A welding robot stands on a low pedestal. This part is the pedestal's upright, between the floor plate and the plate under the robot's base.

- The two plates lie 438 mm apart, face to face.
- The upper plate has an opening for the cable harness. From the robot's vertical axis it reaches 182 mm back, 80 mm forward and 125 mm to each side. The harness hangs through it in a loop about 320 mm deep, so this space must stay free.
- Four 20 mm gussets brace the part on the middle of its sides, down to the floor plate.
- Worst loads come when the robot hits its end stops: an overturning moment of about 60 kN m, or a twist of 25 kN m.
- It stands indoors on a dry shop floor. Sixty are needed a year.

The twist and the open middle both call for a closed hollow section. I saw it from square S235 tube, 400 × 400 × 12, cut square at 438 mm. It then needs only welding and paint.

The harness opening sets the width. Inside, the tube reaches 188 mm from the axis, which clears the opening's 182 by 6. A 350 tube of the same wall would reach only 163 and cover part of it.

Strength is ample. The section modulus is about 2.3 million mm³, so 60 kN m of overturning gives 26 MPa. The twist gives 25,000,000 / (2 × 388² × 12) = 7 MPa. The flat sides give each gusset a straight weld line. The tube has no cut-outs of its own, because the lines enter from above.

CAD program (FreeCAD, mm):

```python
"""Column, drawn lying down: x runs up the tube from its lower end on the floor plate, and the robot's vertical axis is the line y = z = 0."""

import FreeCAD as App
import Part
from FreeCAD import Vector

PEDESTAL_H = 480
FLOOR_PLATE_T = 20
COLUMN = 400
COLUMN_WALL = 12
TOP_PLATE_T = 22
COLUMN_H = PEDESTAL_H - FLOOR_PLATE_T - TOP_PLATE_T


def box_tube(w, h, wall, start, end):
    """A hollow section along x, w along y."""
    length = end - start
    outer = Part.makeBox(length, w, h, Vector(start, -w / 2, -h / 2))
    corners = [e for e in outer.Edges if e.BoundBox.XLength > length / 2]
    outer = outer.makeFillet(wall, corners)
    inner = Part.makeBox(length, w - 2 * wall, h - 2 * wall, Vector(start, wall - w / 2, wall - h / 2))
    return outer.cut(inner)


COLUMN_TUBE = (COLUMN, COLUMN, COLUMN_WALL, 0, COLUMN_H)

result = box_tube(*COLUMN_TUBE)
Part.show(result)
```
